An oven door's main glass, 284 mm square and 2.4 kg, must float 5 mm toward and away from the chamber. The part that carries it lies on the chamber side of the glass and slides on four rods with 8 mm necks at (±152, ±152) mm from the window's centre. A 14 mm spring round each rod pushes it toward the chamber with 50 N, rising to 65 N at the end of travel. Four retainers hook over the glass's front edge and are fixed by M4 screws, 154 mm out on each side and ±110 mm along it. The chamber's seal, 266 mm square outside with 23 mm corners, must pass through the middle; the door's rear opening is 328 mm square. It becomes hot beside glass at 230 °C. One per oven, 300 ovens a year.

Two neighbours fix the ring's edges. A 270 mm opening with 20 mm corners clears the seal by 2 mm a side and still reaches 7 mm under the glass's edge. At 324 mm outside, the ring has 2 mm a side in the door's opening.

That leaves a band 27 mm wide. The springs load its corners, 42 mm from the nearest retainer screws. Each side takes half of 65 N, so the moment is 1,365 N·mm; across the 22.5 mm left beside a screw hole, 2 mm sheet sees 91 MPa. Stainless 304 bears that hot, and needs no paint near the glass. The ring is laser-cut flat.

The rod holes are 9 mm, 0.5 mm a side round the necks. The corners move out 0.37 mm for each 100 K over the door, so this covers about 135 K, and the sliding should be checked on a hot door. Eight 4.5 mm holes take the retainers' screws.

The part in build123d (millimetres):

```python
"""Glass carrier."""

from build123d import *

M4_CLEAR = 4.5
CARRIER, CARRIER_HOLE, CARRIER_T = 324, 270, 2
RETAINER_SCREW, RETAINER_PITCH = 154, 220
ROD_AT = 152
ROD_HOLE = 9
RODS = [(a * ROD_AT, b * ROD_AT) for a in (-1, 1) for b in (-1, 1)]


def square_ring(outer, outer_r, inner, inner_r):
    with BuildSketch() as ring:
        RectangleRounded(outer, outer, outer_r)
        RectangleRounded(inner, inner, inner_r, mode=Mode.SUBTRACT)
    return ring.sketch


with BuildPart() as carrier:
    extrude(square_ring(CARRIER, 10, CARRIER_HOLE, 20), CARRIER_T)
    with Locations(*RODS):
        Hole(ROD_HOLE / 2)
    with PolarLocations(RETAINER_SCREW, 4), GridLocations(0, RETAINER_PITCH, 1, 2):
        Hole(M4_CLEAR / 2)

result = carrier.part
```
